The grain tank of a combine has a hatch in its roof for looking in and for freeing wet grain. It needs a cover that keeps rain out and doesn't drum on the move.

- Roof: flat, 2 mm steel. Opening 700 x 620 mm with rounded corners.
- Threads: four M6 in the roof, 280 mm either way from the opening's middle along the 700 mm side and 335 mm either way across it.
- Screws are 16 mm long, with 10 mm hexagon heads.
- The roof around the hatch is clear.
- Opened a few times a season by one person with a spanner.
- Rain, sun and dust; light colour to keep the grain cool.
- 100 needed each year.

Since the threads lie outside the opening, the lid can simply lie flat on the roof and be screwed down. It is 1.5 mm DC01, laser-cut, folded and powder-coated white.

It measures 750 x 716 mm. That laps the roof by 25 mm at the ends and 48 mm along the sides where the screws sit, with each hole 23 mm from the edge.

All four edges are turned up 20 mm. Up, not down, so that the underside stays flat on the roof. The edges keep the rim straight and give fingers a grip. They do little for the flat middle, which in bare steel could still drum: taken as hinged round the 700 x 620 mm opening, it rings at about 17 and 40 Hz, and the engine turns at 40 Hz (2400 rpm). So a self-adhesive damping sheet of 500 x 400 mm, 2 mm butyl with aluminium foil, is stuck under the middle after coating, its long side along the lid's. At 40 Hz the lid moves most at 175 mm either side of the middle; the sheet reaches 250 mm and covers both places. It ends 100 mm inside the opening, so the lid still lies flat on the roof. Grain may rub it, so its edges are to be looked at whenever the lid is off.

The drawback is that the lid forms a shallow tray. The folds stop short of each other, so the corners are open and most of the rain runs off there, but some will stand. There is no gasket, so tightness in driving rain rests on the lap and on the screws' washers, and is to be tested. The screw holes lie in the tray too, and their threads are open to the tank below, so each screw has a rubber-faced sealing washer under its head, 16 mm across and 3 mm thick. That leaves 16 - 3 - 1.5 = 11.5 mm of screw below the lid, enough for the 2 mm roof and its thread. The damping sheet and the washers are bought and fitted to the lid; the model below is the steel alone.

CAD program (build123d, mm):

```python
"""Tank lid, in its place on the machine: the opening's middle is at x 1050, y 640, the roof's top is at z 2090, and x runs along the 700 mm side."""

import math
from collections import namedtuple
from build123d import *

X, Y, Z = Vector(1, 0, 0), Vector(0, 1, 0), Vector(0, 0, 1)
ADD = Mode.ADD
CUT = Mode.SUBTRACT
VIEWS = {"x": Plane.YZ, "y": Plane.XZ, "z": Plane.XY}
WAYS = {"x": X, "y": Y, "z": Z}
Bolts = namedtuple("Bolts", "size grip seats")


def both(v, about=0):
    return (about - v, about + v)


def place(origin, z=Z, x=None):
    """The place whose z axis points along z."""
    return Plane(origin, x_dir=x or (Y if abs(Vector(z).X) > 0.99 else X), z_dir=z).location


def bolts(size, grip, way, points, frame=Pos()):
    """A bolted joint: the heads sit at the points and face that way; grip is the thickness that they clamp."""
    return Bolts(size, grip, [frame * place(p, way) for p in points])


CLEARANCE = {3: 3.4, 4: 4.5, 5: 5.5, 6: 6.6, 8: 9, 10: 11, 12: 13.5, 16: 17.5, 20: 22}
SKIN = 1.5
WALL = 2
TANK_TOP = 2090
TANK_HATCH = ((700, 1400), (330, 950))
TANK_LID_BOLTS = bolts(6, SKIN + WALL, Z, [(x, y, TANK_TOP + SKIN) for x in both(280, sum(TANK_HATCH[0]) / 2) for y in both(335, sum(TANK_HATCH[1]) / 2)])


def outline(points):
    """A face with these corners; a third number rounds the corner."""
    spots, ends = [Vector(p[0], p[1]) for p in points], []
    for k, p in enumerate(points):
        here = spots[k]
        back, on = (spots[k - 1] - here).normalized(), (spots[(k + 1) % len(spots)] - here).normalized()
        if len(p) < 3 or not p[2]:
            ends.append((here,))
            continue
        half = math.radians(back.get_angle(on)) / 2
        crown = here + (back + on).normalized() * (p[2] / math.sin(half) - p[2])
        ends.append((here + back * (p[2] / math.tan(half)), crown, here + on * (p[2] / math.tan(half))))
    edges = []
    for k, end in enumerate(ends):
        if (ends[k - 1][-1] - end[0]).length > 1e-5:
            edges.append(Edge.make_line(ends[k - 1][-1], end[0]))
        if len(end) == 3:
            edges.append(Edge.make_three_point_arc(*end))
    return Face(Wire(edges))


def rect(us, vs, r=0):
    return [(us[0], vs[0], r), (us[1], vs[0], r), (us[1], vs[1], r), (us[0], vs[1], r)]


def prism(axis, span, *shapes, mode=ADD):
    """Sketches extruded over a span of the axis. They are drawn in (y, z) for "x", (x, z) for "y" and (x, y) for "z"."""
    faces = [outline(s) if isinstance(s, list) else Face(s) if isinstance(s, Wire) else s for s in shapes]
    start = Pos(WAYS[axis] * min(span)) * VIEWS[axis].location
    extrude([start * f for f in faces], amount=abs(span[1] - span[0]), dir=WAYS[axis], mode=mode)


def bend_radius(t):
    return t if t < 5 else 1.5 * t


def strip(path, t):
    """The section of a folded sheet: the metal lies left of the path; a third number is a rolled inside radius."""
    spots, near, far = [Vector(p[0], p[1]) for p in path], [], []
    ways = [(b - a).normalized() for a, b in zip(spots, spots[1:])]
    for k, p in enumerate(path):
        before, after = ways[max(k - 1, 0)], ways[min(k, len(ways) - 1)]
        shifted = spots[k] + Z.cross(before + after) * (t / (1 + before.dot(after)))
        r, turn = p[2] if len(p) > 2 else bend_radius(t), before.cross(after).Z
        radii = (0, 0) if abs(turn) < 1e-9 else (r + t, r) if turn > 0 else (r, r + t)
        near.append((p[0], p[1], radii[0]))
        far.append((shifted.X, shifted.Y, radii[1]))
    return outline(near + far[::-1])


def pan(axis, face, t, corners, flanges, radius=None):
    """A panel with square flanges {edge: height}. Its outer face lies at face, and metal and flanges go the way of t's sign.
    The corners run anticlockwise; edge k starts at corner k."""
    spots, count, gauge = [Vector(p[0], p[1]) for p in corners], len(corners), abs(t)
    ways = [(spots[(k + 1) % count] - spots[k]).normalized() for k in range(count)]
    radius = radius or bend_radius(gauge)
    inset = [radius + 2 * gauge if k in flanges else 0 for k in range(count)]
    inner = [spots[k] + (ways[k] * inset[k - 1] - ways[k - 1] * inset[k]) / ways[k - 1].cross(ways[k]).Z for k in range(count)]
    prism(axis, (face, face + t), [(p.X, p.Y, *c[2:]) for p, c in zip(inner, corners)])
    view, up = VIEWS[axis], WAYS[axis] * (t / gauge)
    for k, height in flanges.items():
        out, along = view.from_local_coords(ways[k].cross(Z)), view.from_local_coords(ways[k])
        root = Plane(view.from_local_coords(inner[k]) + WAYS[axis] * face, x_dir=out, z_dir=out.cross(up))
        section = strip([(0, 0), (inset[k], 0, radius), (inset[k], height)], gauge)
        extrude(root.location * section, amount=(inner[(k + 1) % count] - inner[k]).length, dir=along)


def drill(seats, d, depth, above=0.0):
    extrude([seat * Pos(0, 0, above) * Face(Wire.make_circle(d / 2)) for seat in seats], amount=-depth - above, mode=CUT)


def holes(*joints, frame=Pos()):
    """Clearance holes of bolted joints, in a piece that stands at frame."""
    for joint in joints:
        drill([frame.inverse() * seat for seat in joint.seats], CLEARANCE[joint.size], joint.grip + 0.5, 0.5)


with BuildPart() as p:
    (x0, x1), (y0, y1), z = *TANK_HATCH, TANK_TOP
    pan("z", z, SKIN, rect((x0 - 25, x1 + 25), (y0 - 48, y1 + 48)), {k: 20 for k in range(4)})  # a damping sheet of 500 x 400 goes under the middle after coating
    holes(TANK_LID_BOLTS)  # each screw has a rubber-faced sealing washer under its head

result = p.part
```
